Design the wheel that turns the spindle of a CNC rotary table. A worm drives it at 90:1, in an oil bath.

- Worm: steel of 450 HB, single start, right hand, module 2, pitch diameter 40 mm, outside 44 mm, 110 mm from the spindle's axis. Its two flanks have leads 0.06 mm above and below the mean of 6.283 mm, so that shifting it sets the play. The longer lead has a flank angle of 21.4 degrees, the shorter 18.4. Seen from the wheel's screw heads, with the worm below, the flanks with the longer lead face left.
- Spindle: a seat of 85.03 mm, and a 120 mm shoulder with a ground shim on it. The worm's axis lies 8 mm from the shim's face.
- The shoulder has six M8 threads on a 102 mm circle, and two 8 mm dowel holes on the same circle, midway between threads.
- The next fixed part is 26 mm from the shim's face; the screw heads must clear it.
- Torque: up to 200 N m, both ways.
- 300 a year.

A single-start worm at 90:1 means 90 teeth, so the pitch diameter is 180 mm. At 200 N m the teeth carry 200 / 0.09 = 2.2 kN, sliding on hard steel. I choose phosphor bronze, from a cast ring.

A plain helical wheel would touch the worm at points. I turn a throat of 18 mm radius into the 186 mm rim, so the teeth wrap round the worm and touch it along lines. The two flanks are cut to suit the worm's two leads, and fall away 0.06 mm at the rim's edges to let oil in.

The rim is 16 mm wide, which puts its middle 8 mm from the shim, over the worm's axis. M8 heads add 8 mm, so 2 mm is left to the next part.

The 85 mm bore is finished first and the teeth are hobbed true to it, with the hob fed in radially because of the throat. The wheel is warmed to go on its seat, then screwed and dowelled.

It fits the seat either way round, but its teeth suit the worm only one way. Turned about, the flanks are some 0.03 mm out at 5 mm off the rim's middle, and one of them bears on its edges. So a dimple marks the face that goes under the screw heads: 3 mm wide and 0.5 mm deep, 70 mm from the axis, between the heads and the teeth. It is cut along with the bore, before the hobbing, so that the hobber and the fitter both go by it.

CAD program (CadQuery, mm):

```python
"""Worm wheel. A throated wheel: its teeth wrap round the worm and touch it along lines.

z runs along the spindle: the shim's face is at z = 54, and the face under the screw heads at z = 70.
"""

from math import acos, atan2, cos, degrees, hypot, pi, radians, sin, sqrt, tan
import cadquery as cq

EDGE = 0.5
CLEAR = {3: 3.4, 4: 4.5, 5: 5.5, 6: 6.6, 8: 9, 10: 11}
MODULE = 2
PRESSURE = 20
END_RELIEF = 0.06  # the wheel's flanks fall away at the rim's edges, to let the oil in
WHEEL_TEETH, WHEEL_D, WHEEL_AT, WHEEL_W, WHEEL_BORE, WHEEL_PCD = 90, 186, 54, 16, 85, 102
DOWEL_D = 8
MARK_D, MARK_DEPTH, MARK_R = 3, 0.5, 70  # a dimple in the face under the screw heads: the teeth suit the worm only this way round
WORM_D = 40
DUAL = 0.06
LEAD = pi * MODULE
CENTRES, THROAT_R, HOB_R = (MODULE * WHEEL_TEETH + WORM_D) / 2, WORM_D / 2 - MODULE, WORM_D / 2 + 1.25 * MODULE
WORM_Y = WHEEL_AT + WHEEL_W / 2


def polar(r, angle):
    return r * cos(radians(angle)), r * sin(radians(angle))


def circle_of(pcd, count, start=0):
    return [polar(pcd / 2, start + 360 * k / count) for k in range(count)]


WHEEL_SCREWS, WHEEL_DOWELS = circle_of(WHEEL_PCD, 6), circle_of(WHEEL_PCD, 2, 90)


def wheel_flank(side, z, radius):
    """The angle of a tooth's flank at a radius, z off the middle of the rim: where the worm's flank touches it as the two roll."""
    lead, angle = worm_flank(-side)
    rise, slope, low, high = lead / 2 / pi, side * tan(radians(angle)), 0, HOB_R + MODULE
    for _ in range(24):
        up = (low + high) / 2
        r = hypot(up, z)
        touch = (CENTRES - rise * WHEEL_TEETH - up) / (slope * up / r - rise * z / r ** 2)
        low, high = (up, high) if hypot(touch, CENTRES - up) > radius else (low, up)
    along = side * (LEAD / 4 - END_RELIEF * (2 * z / WHEEL_W) ** 4) + (r - WORM_D / 2) * slope + rise * atan2(z, up)
    return degrees(atan2(touch, CENTRES - up) - (touch - along) / rise / WHEEL_TEETH)


def wheel_root(z):
    return CENTRES - sqrt(HOB_R ** 2 - z ** 2)


def make_tooth_gap():
    wires = []
    for z in ((WHEEL_W + 1) * k / 6 for k in range(-3, 4)):
        radii = [wheel_root(z) + 1.25 * MODULE * k for k in range(3)]
        a, b = ([polar(r, wheel_flank(side, z, r) + turn) for r in radii] for side, turn in ((1, 0), (-1, 360 / WHEEL_TEETH)))
        wires.append(
            cq.Workplane("XY", origin=(0, 0, WORM_Y + z))
            .moveTo(*a[0])
            .threePointArc(a[1], a[2])
            .lineTo(*b[2])
            .threePointArc(b[1], b[0])
            .close()
            .val()
        )
    return cq.Solid.makeLoft(wires)


def worm_flank(side):
    """Lead and angle of one flank's cut; the angles give both leads the same base pitch."""
    lead = LEAD - side * DUAL
    angle = round(degrees(acos(LEAD / lead * cos(radians(PRESSURE)))), 1)
    return lead, angle


gap = make_tooth_gap()
gaps = cq.Workplane("XY").polarArray(0, 0, 360, WHEEL_TEETH).eachpoint(lambda loc: gap.moved(loc))
throat = cq.Workplane(obj=cq.Solid.makeTorus(CENTRES, THROAT_R, cq.Vector(0, 0, WORM_Y), cq.Vector(0, 0, 1)))
mark = cq.Workplane("XY", origin=(MARK_R, 0, WHEEL_AT + WHEEL_W)).circle(MARK_D / 2).extrude(-MARK_DEPTH)

wheel = (
    cq.Workplane("XY", origin=(0, 0, WHEEL_AT))
    .circle(WHEEL_D / 2)
    .circle(WHEEL_BORE / 2)
    .extrude(WHEEL_W)
    .faces("|Z")
    .edges()
    .chamfer(EDGE)
    .pushPoints(WHEEL_SCREWS)
    .circle(CLEAR[8] / 2)
    .cutThruAll()
    .pushPoints(WHEEL_DOWELS)
    .circle(DOWEL_D / 2)
    .cutThruAll()
    .cut(mark)
    .cut(throat)
    .cut(gaps)
)

result = wheel
```
